Guides a thin steel dust strip down out of a tunnel in a moving slide. Datum: inner end x = 0, tunnel floor z = 0, centre y = 0 (mm).

- Tunnel: 78.5 wide, 5 high, aluminium. The part slides in from the outer end. A cover closes it at x = 95, and another guide piece ends at x = 0.
- Strip: hardened steel, 72 × 0.15, sliding at up to 5 m/s. It must not bend tighter than 45 radius. It lands at x = 102, z = -15.5.
- From x = 28 the floor is open between y = ±30, and from x = 58 between y = ±37, where the strip passes down.
- In that opening a screw boss fills y = ±7.5 up to z = -0.5, as far as x = 55.5, and the screw's head fills y = ±6.5 up to z = -1.5, as far as x = 63.5. Wings beyond y = ±27 reach z = -5.5.
- The strip arches upward behind the bend and must not rub on the roof.
- Dry running. 2,000 a year.

Steel strip sliding dry at 5 m/s calls for acetal, and the curved shape for injection moulding.

A web 2 thick carries the strip through the tunnel. From x = 48.7 two fingers curve down at 45 radius and lead it towards its landing point. They lie between 9 and 29 from the centre, so the screw boss and head pass between them with at least 1.5 to spare on each side. They end 20 further out, before they reach the wings.

Runners 4.6 high along both edges keep the strip straight, with about 0.5 beside it. They reach out to 94.9, so the cover holds the part in place.

The strip arches behind the bend, so a bridge crosses over it near the inner end, 10 long and 1.4 thick. Its rounded sole is 3.2 above the floor at its lowest and keeps the strip off the roof at 5. The web is open under the bridge, so the mould needs no slide.

The part in CadQuery (millimetres):

```python
"""Lower deflector. x from its inner end, z from the tunnel's floor. Two curved fingers lift the strip and a bridge holds it down; the runners reach out to the end cover."""

import math
import cadquery as cq

SLIDE_L = 310
LIP_Z = (70.5, 73)
MAGNET_T = 1.5
STRIP_Z = LIP_Z[1] + MAGNET_T
STRIP_R, TOUCHDOWN_X = 45, 162  # the strip's bends inside the slide, and where it lands, from the slide's middle
UNDER_Z = 77.5
TUNNEL_W, TUNNEL_Z = 78.5, (12.5, 17.5)  # the strip runs through it
GLIDE_T = 2
GUIDE_L = 120
RUNNER_Y, RUNNER_H = (36.5, 38.9), 4.6  # edge guides in the tunnel's corners
FINGER_Y, FINGER_L = (9, 29), 20
BRIDGE_X, BRIDGE_L, BRIDGE_T = 15, 10, 1.4  # over the strip, from the deflector's inner end: it keeps the strip's arch off the tunnel's roof
SHUT_OFF = 3  # draft of the window under the bridge
STRIP_LOW, STRIP_HIGH = STRIP_Z - UNDER_Z, TUNNEL_Z[0] + GLIDE_T
RAMP_ANGLE = math.degrees(math.acos(1 - (STRIP_HIGH - STRIP_LOW) / (2 * STRIP_R)))
CREST_X = TOUCHDOWN_X - 2 * STRIP_R * math.sin(math.radians(RAMP_ANGLE))
DRAFT = 1


def slope(length, angle=DRAFT):
    return length * math.tan(math.radians(angle))


def runners(reach):
    """Two runners that guide the strip's edges."""
    inner, outer = RUNNER_Y
    return (
        cq.Workplane("YZ")
        .polyline([(inner, 0), (outer, 0), (outer - slope(RUNNER_H), RUNNER_H), (inner + slope(RUNNER_H), RUNNER_H)])
        .close()
        .extrude(reach)
        .mirror("XZ", union=True)
    )


def glide(reach):
    """What lies in the tunnel: two runners that guide the strip's edges, and the web between them."""
    inner, outer = RUNNER_Y
    half = [
        (outer, 0),
        (outer - slope(RUNNER_H), RUNNER_H),
        (inner + slope(RUNNER_H), RUNNER_H),
        (inner + slope(GLIDE_T), GLIDE_T),
    ]
    return (
        cq.Workplane("YZ")
        .polyline(half + [(-y, z) for y, z in reversed(half)])
        .close()
        .extrude(reach)
        .edges("|X")
        .filter(lambda e: abs(e.Center().z - GLIDE_T) < 0.01)
        .fillet(0.5)
    )


def glide_ends(start, end):
    """Room between two drafted ends."""
    return (
        cq.Workplane("XZ")
        .polyline([(start, -STRIP_R), (end, -STRIP_R), (end, 0), (end - slope(RUNNER_H), RUNNER_H), (start + slope(RUNNER_H), RUNNER_H), (start, 0)])
        .close()
        .extrude(TUNNEL_W, both=True)
    )


def bridge_window():
    """The room under the lower deflector's bridge. It is open through the web, so that the mould needs no slide."""
    # the bridge's crowned sole
    sole = (
        cq.Workplane("XZ")
        .center(BRIDGE_X, RUNNER_H - BRIDGE_T + STRIP_R)
        .circle(STRIP_R)
        .extrude(TUNNEL_W, both=True)
    )
    return (
        cq.Workplane("XY")
        .center(BRIDGE_X, 0)
        .rect(BRIDGE_L + 2 * slope(RUNNER_H, SHUT_OFF), 2 * (RUNNER_Y[0] + slope(RUNNER_H) + slope(RUNNER_H, SHUT_OFF)))
        .extrude(RUNNER_H, taper=SHUT_OFF)
        .cut(sole)
    )


def finger(crest, y):
    """A curved finger that falls away from the web's crest, from y towards -y."""

    def arc_point(radius, x):
        return x, math.sqrt(radius**2 - x**2)

    outer, inner = STRIP_R, STRIP_R - GLIDE_T
    return (
        cq.Workplane("XZ", origin=(crest, y, GLIDE_T - STRIP_R))
        .moveTo(0, outer)
        .threePointArc(arc_point(outer, FINGER_L / 2), arc_point(outer, FINGER_L))
        .lineTo(*arc_point(inner, FINGER_L))
        .threePointArc(arc_point(inner, FINGER_L / 2), (0, inner))
        .close()
        .extrude(FINGER_Y[1] - FINGER_Y[0])
    )


crest, length = CREST_X - GUIDE_L / 2, (SLIDE_L - GUIDE_L) / 2 - 0.1
bridge = (
    cq.Workplane("XY", origin=(BRIDGE_X, 0, RUNNER_H - BRIDGE_T))
    .rect(BRIDGE_L, sum(RUNNER_Y))
    .extrude(BRIDGE_T, taper=DRAFT)
)
deflector = glide(crest).union(runners(length)).union(bridge).cut(bridge_window())
for y in (FINGER_Y[1], -FINGER_Y[0]):
    deflector = deflector.union(finger(crest, y))
deflector = deflector.intersect(glide_ends(0, length))

result = deflector
```
